- A porcelain standoff needs a strong thread at each end, because a thread in the ceramic itself would chip. This part is that thread.
- Socket: 30 mm in diameter and 30 mm deep, measured from the standoff's end face. The part is cemented in, flush with that face. The cement needs about 3 mm all round and some under the part.
- Bolt: M8, entering 12 to 15 mm from the end face, depending on what it clamps.
- Load: the bolt's clamping pull draws the part outward, and tightening tries to turn it. Weight adds little: 25 kg on four standoffs, doubled for lifting, is 2 x 25 x 9.81 / 4 = 123 N.
- Wet cement surrounds the part during potting and must not get into the thread.
- Outdoor air, damp but sheltered from direct rain.
- Eight standoffs per product make 2400 parts a year.

Everything here is round, and 2400 a year suits bar work: the part is turned, knurled, tapped and parted in one chucking. Free-cutting steel keeps that quick, and zinc plating protects it from damp.

At 24 mm in diameter it leaves 3 mm of cement all round in the 30 mm socket. At 28 mm long it leaves 2 mm underneath.

Cement holds poorly on a smooth cylinder. A groove 4 mm wide and 2 mm deep, starting 16 mm down, gives it a step to hold against the bolt's pull: π/4 x (24² - 20²) = 138 mm². The knurl resists turning.

The M8 thread is 18 mm deep, 3 mm more than the longest bolt reach, so a bolt clamps before it bottoms. The 6.8 mm drilling goes 4 mm further to give the tap room. Below it, 6 mm of solid steel closes the hole, and cement can't rise into the thread. The outer edge at the mouth has a 0.5 mm chamfer.

The part in build123d (millimetres):

```python
"""Insert. The groove and a knurl key it into the cement; the knurl, on the outside, is not modelled."""

from build123d import *

INSERT_D, INSERT_L, INSERT_THREAD, INSERT_DRILL = 24, 28, 18, 22
TAP_D = 8
TAP_DRILL = 6.8
GROOVE_D, GROOVE_W, GROOVE_AT, CHAMFER = 20, 4, 16, 0.5
BASE = (Align.CENTER, Align.CENTER, Align.MIN)
HANG = (Align.CENTER, Align.CENTER, Align.MAX)


def ring(outside, bore, height):
    with BuildPart() as part:
        Cylinder(outside / 2, height, align=BASE)
        Hole(bore / 2)
    return part.part


with BuildPart() as insert:
    Cylinder(INSERT_D / 2, INSERT_L, align=HANG)
    chamfer(insert.edges().sort_by(Axis.Z)[-1], CHAMFER)
    add(Pos(Z=-GROOVE_AT - GROOVE_W) * ring(INSERT_D, GROOVE_D, GROOVE_W), mode=Mode.SUBTRACT)
    Hole(TAP_D / 2, INSERT_THREAD)
    Hole(TAP_DRILL / 2, INSERT_DRILL)

result = insert.part
```
